A seal is wanted between the hollow body of a vacuum gripper and the plate that closes its end. Measure x from mid-width and y from the back face of the 60 × 45 mm joint.

The body shows two exhaust bores, 18 mm, at (±13, 20), and a chamber at −60 kPa above them. The chamber is 46 mm wide from y 28.5 to 32.5 and 40 mm wide up to 42.5. A tongue of it runs down between the bores to y 14. The wall between chamber and bores is 2.5 mm. No air may pass between them or in from outside.

Keep clear of 4.5 mm screw holes at (±25, 10) and (±25, 38), and of 3 mm dowels at (±26.5, 15.5). The plate will get a recess 1.2 mm deep to your outline, and pockets to match your openings. The screws pull it metal to metal. It has to stay in place while the plate is offered up sideways. Air is filtered, at 5 to 40 °C. Make 500 a year.

The recess depth sets the thickness. A 1.5 mm sheet in 1.2 mm is squeezed by 0.3 mm, a fifth, and the hard stop prevents more. I use self-adhesive nitrile, cut on a steel-rule die. The adhesive holds it in the recess during assembly.

One piece seals all three rooms. It has an 18 mm hole for each bore and a slot of 36 × 8 mm in line with the chamber. At least 3 mm of rubber surrounds each bore, and 3.5 mm lies between bore and slot, across the body's 2.5 mm wall.

The outline is 50 mm wide up to y 34.5, which covers 2 mm beyond the chamber's widest part. Above that it steps in to 44 mm to pass the upper screws. It ends at y 44, 1.5 mm above the chamber and 1 mm short of the joint's edge. The outer corners at the top and at the step have 2.5 mm radii.

The part in build123d (millimetres):

```python
"""Blind gasket."""

from build123d import *

HEIGHT = 45
BORE_X = 13
BORE_Y = 20
CHAMBER_W = 40
WING_TOP = 32.5
GASKET_T = 1.5
GASKET_LAND, GASKET_RIM, GASKET_WEB, GASKET_R = 2, 1, 3, 2.5
OPENING_D = 18  # in gaskets and plates, in line with the bores
WINDOW_W, WINDOW_H, WINDOW_Y = 36, 8, 36.5  # the same, in line with the chamber
BORES = [(side * BORE_X, BORE_Y) for side in (-1, 1)]


def gasket_outline(play=0):
    """Round both bores and the chamber, inside the screws."""
    reach = OPENING_D / 2 + GASKET_WEB + play
    with BuildSketch() as sketch:
        with Locations((0, BORE_Y)):
            SlotCenterToCenter(2 * BORE_X, 2 * reach)
            Rectangle(2 * (BORE_X + reach), WING_TOP + GASKET_LAND + play - BORE_Y, align=(Align.CENTER, Align.MIN))
            Rectangle(CHAMBER_W + 2 * (GASKET_LAND + play), HEIGHT - GASKET_RIM + play - BORE_Y, align=(Align.CENTER, Align.MIN))
        top, shoulder = sketch.vertices().group_by(Axis.Y)[-1], sketch.vertices().group_by(Axis.Y)[-2]
        fillet(top + shoulder.sort_by(Axis.X)[::3], GASKET_R + play)
    return sketch.sketch


def separate_openings():
    """One for each bore and one for the chamber."""
    with BuildSketch() as sketch:
        with Locations(*BORES):
            Circle(OPENING_D / 2)
        with Locations((0, WINDOW_Y)):
            SlotOverall(WINDOW_W, WINDOW_H)
    return sketch.sketch


openings = separate_openings()

rim = gasket_outline()
with BuildPart() as sheet:
    with BuildSketch():
        add(rim)
        add(openings, mode=Mode.SUBTRACT)
    extrude(amount=GASKET_T)

result = sheet.part
```
